This shaft carries a small thruster's propeller at one end and its motor's rotor at the other, partly in sea water and partly in a dry housing. Heights are from the housing's lower face, up positive.

- Ball bearings, 10 bore and 8 wide: 3 to 11, and 77 to 85.
- Rotor hub, 12 bore: 24 to 44, pressed on.
- Two lip seals for 10 mm: −17.5 to −3.5. They are fitted last, from below.
- Propeller, 8.5 bore: −21 to −43, driven by a 3 mm cross pin at −24. A 3 mm washer and an M6 lock nut, 7 high, follow.

A wall at 87 and a guard at −59 limit the ends. Thrust is 27 N either way, torque 0.57 N m at peak, speed 1650 rpm. Grit will get at the lower seal. Twenty a year.

Its lower quarter stands in the sea, so it is 316, turned and then ground between centres. Plain 316 would wear under gritty lips, so the seal track is hard-chromed to 9.98. The lower bearing still passes over it to its 10.01 seat.

The diameters step down towards the propeller: 14 at the shoulder, 10 at the bearing and seals, 8.4 at the propeller, then M6. The seals come on last, so their lips clear thread and pin hole and ride up a 3 mm taper.

The pin carries the torque, 570 / 8.4 = 68 N at each side of the shaft. The nut pulls its washer against the step at −43, so it can't crush the propeller. The hub's seat is knurled at 12.02 and ends at the 14 mm shoulder. Run-outs 1.1 wide let the wheel grind the bearing seats fully. The ends, at 85 and −55, leave 2 and 4 mm free.

The part in CadQuery (millimetres):

```python
"""Shaft."""

import cadquery as cq

EDGE = 0.5  # edge break and lead-in
BEARING_W = 8
LOW_BEARING_Z, HIGH_BEARING_Z = 3, 77
STATOR_Z = 28
STACK_L = 14
MAGNET_L = 18
HUB_COLLAR = 2
MAGNET_Z = STATOR_Z + (STACK_L - MAGNET_L) / 2
HUB_Z, HUB_L = MAGNET_Z - HUB_COLLAR, MAGNET_L + HUB_COLLAR
JOURNAL_D = 10.01
RUN_OUT_D = 9.5
RUN_OUT_L = 1.1
SEAL_TRACK_D = 9.92
SEAL_LEAD = 3
SHOULDER_D, HUB_SEAT_D, NECK_D, PROP_SEAT_D, SHAFT_THREAD = 14, 12.02, 11.8, 8.4, 6  # the hub's seat is knurled; the lips pass thread and pin hole untouched (DIN 3760)
SHAFT_TOP, PROP_SEAT_Z, SHAFT_END, UNDERCUT_D, UNDERCUT_L, SHAFT_TAPER, SHAFT_BREAK = 85, -17.5, -55, 4.6, 2, 1.5, 0.2
PIN_D = 3
PIN_Z = -24
PROP_TOP = -21
PROP_L = 22
THREAD_Z = PROP_TOP - PROP_L  # the nut draws its washer against the shaft's shoulder, and so can't crush the hub

SHOULDER_Z = LOW_BEARING_Z + BEARING_W
SHAFT_UPPER = [(JOURNAL_D / 2 - EDGE, SHAFT_TOP), (JOURNAL_D / 2, SHAFT_TOP - EDGE), (JOURNAL_D / 2, HIGH_BEARING_Z), (NECK_D / 2, HIGH_BEARING_Z),
               (NECK_D / 2, HUB_Z + HUB_L + SHAFT_TAPER), (HUB_SEAT_D / 2, HUB_Z + HUB_L), (HUB_SEAT_D / 2, HUB_Z), (SHOULDER_D / 2, HUB_Z), (SHOULDER_D / 2, SHOULDER_Z)]
SHAFT_LOWER = [(SHAFT_THREAD / 2 - EDGE, SHAFT_END), (SHAFT_THREAD / 2, SHAFT_END + EDGE), (SHAFT_THREAD / 2, THREAD_Z), (PROP_SEAT_D / 2 - SHAFT_BREAK, THREAD_Z), (PROP_SEAT_D / 2, THREAD_Z + SHAFT_BREAK),
               (PROP_SEAT_D / 2, PROP_SEAT_Z - SEAL_LEAD), (SEAL_TRACK_D / 2, PROP_SEAT_Z), (SEAL_TRACK_D / 2, LOW_BEARING_Z - SHAFT_TAPER), (JOURNAL_D / 2, LOW_BEARING_Z), (JOURNAL_D / 2, SHOULDER_Z)]
RUN_OUT_ZS = (SHOULDER_Z - RUN_OUT_L, HIGH_BEARING_Z)

shaft = (
    cq.Workplane("XZ")
    .polyline([(0, SHAFT_END), *SHAFT_LOWER, *SHAFT_UPPER[::-1], (0, SHAFT_TOP)])
    .close()
    .revolve(360, (0, 0, 0), (0, 1, 0))
)

# the thread's relief
relief = (
    cq.Workplane("XZ")
    .pushPoints([(UNDERCUT_D / 2, THREAD_Z - UNDERCUT_L)])
    .rect(SHAFT_THREAD, UNDERCUT_L, centered=False)
    .revolve(360, (0, 0, 0), (0, 1, 0))
)
shaft = shaft.cut(relief)

# run-outs for the grinding wheel
for z in RUN_OUT_ZS:
    run_out = (
        cq.Workplane("XZ")
        .pushPoints([(RUN_OUT_D / 2, z)])
        .rect(SHOULDER_D, RUN_OUT_L, centered=False)
        .revolve(360, (0, 0, 0), (0, 1, 0))
    )
    shaft = shaft.cut(run_out)

pin_hole = cq.Workplane("YZ", origin=(0, 0, PIN_Z)).circle(PIN_D / 2).extrude(SHOULDER_D, both=True)

result = shaft.cut(pin_hole)
```
